The table of a wafer aligner has a middle plate that carries all the measuring parts. A wing on its left widens it and holds one side of a hand guard. Datum: the plate's left edge face, with y = 0 at the middle of the guard's bar.
- The plate is 8 mm thick and runs from y = -96 to 145. At half thickness its edge has M3 threads, 8 mm deep, at y = -60, 10 and 80, and 3 mm dowels at y = -45 and 65 that stand out 5 mm.
- Top and bottom must be flush with the plate.
- The guard's bar, 6 x 100 mm, stands on the wing 41.5 mm from the datum face. It has M3 threads in its foot at y = ±25.
- A person may lift the 9 kg module by both wings: 44 N at the outer edge.
- The wing may reach 56 mm out from the datum face.
- We build 300 aligners a year, one wing of this hand in each.

This is an 8 mm plate of 6061 aluminium, milled, 44.5 mm wide and 214 mm long. It meets the middle plate edge to edge, so both faces stay flush. The outer corners have a 25 mm radius, which suits the hands that lift there.

Three M3 screws run in from the outer edge. Counterbores 21.5 mm deep leave 23 mm under the heads, so a 30 mm screw enters the plate by 7 of its 8 mm of thread. Lifting tips the joint with 44 x 44.5 = 1960 N mm. With 3.7 mm from screw to edge of contact, that is 530 N, or about 180 N a screw, which M3 carries easily.

The front dowel enters a round hole and locates the wing. The rear one enters a slot 4 mm long that points at the hole, so the pins' spacing may stray by 0.5 mm either way.

Two 3.4 mm holes take the bar's screws from below.

The part in OpenSCAD (millimetres):

```openscad
// Left wing. x = 0 is the middle of the whole table, so the datum face, where
// the wing meets the middle plate, lies at x = -68.5. z = 0 is the underside.

$fn = 96;

CLEARANCE = 3.4;  // M3
COUNTERBORE = 6;  // M3
DOWEL_D = 3;
DOWEL_HOLE_DEPTH = 6;
DOWEL_SLOT_L = 4;  // for the second pin of each pair
DOWEL_SLOT_DEPTH = 5.5;
EDGE_BREAK = 0.3;
FRAME_X = 5.5;  // centre of the middle plate
FRAME_Y = 24.5;
TABLE_T = 8;
TOP_W = 148;
TOP_L = 241;
TABLE_FRONT = FRAME_Y - TOP_L / 2;
TABLE_W = 226;
TABLE_REAR = 118;
TABLE_R = 25;
WING_SCREWS_Y = [-60, 10, 80];
WING_DOWELS_Y = [-45, 65];
WING_GRIP = 23;
BAR_T = 6;
BAR_X = (TABLE_W - BAR_T) / 2;
BAR_SCREW_Y = 25;

seam = FRAME_X - TOP_W / 2;
edge = -TABLE_W / 2;
width = seam - edge;
eps = 0.01;

// Rotations that point z out of a face
UP = [0, 0, 0];
LEFT = [0, -90, 0];
RIGHT = [0, 90, 0];

// Holes into the face that looks along face.
module drilled(points, face, d, depth) {
    for (p = points)
        translate(p) rotate(face) translate([0, 0, -depth])
            cylinder(d = d, h = depth + eps);
}

module counterbored(points, face, sink, depth) {
    drilled(points, face, CLEARANCE, depth);
    drilled(points, face, COUNTERBORE, sink);
}

// The hole locates the piece. The slot points at it, so that the second pin
// only sets the angle, whatever their distance strays.
module dowel_hole_and_slot(first, second, face) {
    drilled([first], face, DOWEL_D, DOWEL_HOLE_DEPTH);  // H7
    reach = (DOWEL_SLOT_L - DOWEL_D) / 2;
    along = (second - first) / norm(second - first);
    hull()
        drilled([for (j = [-1, 1]) second + j * reach * along],
                face, DOWEL_D, DOWEL_SLOT_DEPTH);  // H9 across
}

module table_outline() {
    hull()
        for (x = [-1, 1] * (TABLE_W / 2 - TABLE_R),
             y = [TABLE_FRONT + TABLE_R, TABLE_REAR - TABLE_R])
            translate([x, y]) circle(r = TABLE_R, $fn = 192);
}

module wing_outline() {
    intersection() {
        table_outline();
        translate([2 * edge, -TOP_L]) square([seam - 2 * edge, 2 * TOP_L]);
    }
}

// The plate, with the rims of its lowest and highest face chamfered.
module plate() {
    hull() {
        linear_extrude(TABLE_T) offset(delta = -EDGE_BREAK) wing_outline();
        translate([0, 0, EDGE_BREAK])
            linear_extrude(TABLE_T - 2 * EDGE_BREAK) wing_outline();
    }
}

difference() {
    plate();
    counterbored([for (y = WING_SCREWS_Y) [edge, y, TABLE_T / 2]],
                 LEFT, width - WING_GRIP, width + eps);
    dowel_hole_and_slot([seam, WING_DOWELS_Y[0], TABLE_T / 2],
                        [seam, WING_DOWELS_Y[1], TABLE_T / 2], RIGHT);
    drilled([for (j = [-1, 1]) [-BAR_X, j * BAR_SCREW_Y, TABLE_T]],
            UP, CLEARANCE, TABLE_T + eps);
}
```
